Design the moving feeler that tells a wafer load port that a pod sits properly on its stage; 400 are needed a year, one per port. It slides upright in an acetal housing, and heights here count from the housing's top face. The bore is 12.2 mm for the top 3 mm, then 15 mm down to −18, where a 1.6 mm circuit board with a 3.5 mm hole closes it. Above the housing the feeler passes a 14 mm hole in the 6 mm stage plate. Its top must stand at +14 at rest, and a seated pod pushes it down 4 mm, where it must stop. A spring, 6 mm outside and 5.1 mm inside, stands on the board and lifts it with about 1 to 2.5 N. An infrared beam crosses the axis at about −23 to −25: clear at rest, dark when the pod is seated. A pod set down crookedly may briefly put its full 90 N on the feeler. No grease is allowed.

One stepped pin can feel the pod, hold the spring, limit the travel and break the beam. I turn it from black acetal, which slides dry in its housing and stops infrared light; at 400 a year a mould would not pay.

The 12 mm body runs in the 12.2 mm bore. A collar, 14.8 mm across, meets the housing's 3 mm roof from below, so the pin cannot come out upward, and it also guides the pin in the 15 mm bore.

Under the collar a 4.8 mm shank centres the spring. It ends 4 mm above the board at rest, so its shoulder stops the stroke there. With 90 N on the pin, that shoulder bears on 8.5 mm² round the board's hole: 90 / 8.5 = 11 MPa, which acetal stands.

The last step is a 3 mm stem through the 3.5 mm hole. It ends at −22.5 at rest, short of the beam, and at −26.5 when pressed, well through it. The top edge is rounded 1.5 mm.

CAD program (build123d, mm):

```python
"""Seating plunger."""

from build123d import *

PLUNGE = 4
HOUSING_H = 18
PLUNGERS = {"Presence plunger": (0, 5), "Seating plunger": (-28, 12)}  # x, diameter
PLUNGER_TOP, PLUNGER_COLLAR, PLUNGER_STEM, PLUNGER_ROOF = 14, 3, 3, 3
PLUNGER_TAIL = 4.5  # the stem ends so far below the housing, just short of its light beam
SPRING_D = 6
SPRING_WIRE = 0.45


def turned(corners, mode=Mode.ADD):
    """A profile of corners (radius, z, and a fillet if rounded), revolved about z."""
    with BuildSketch(Plane.XZ) as profile:
        Polygon(*[corner[:2] for corner in corners], align=None)
        for u, v, r in (corner for corner in corners if len(corner) > 2):
            fillet(profile.vertices().sort_by_distance((u, v, 0))[0], r)
    revolve(profile.sketch, Axis.Z, mode=mode)


d = PLUNGERS["Seating plunger"][1]

top, collar, stem, guide = PLUNGER_TOP, d / 2 + 1.4, PLUNGER_STEM / 2, SPRING_D / 2 - SPRING_WIRE - 0.15
seat, low, tip = -PLUNGER_ROOF - PLUNGER_COLLAR, PLUNGE - HOUSING_H, -HOUSING_H - PLUNGER_TAIL
with BuildPart() as plunger:
    turned([(0, top), (d / 2, top, 1.5), (d / 2, -PLUNGER_ROOF), (collar, -PLUNGER_ROOF), (collar, seat), (guide, seat), (guide, low), (stem, low), (stem, tip), (0, tip)])

result = plunger.part
```
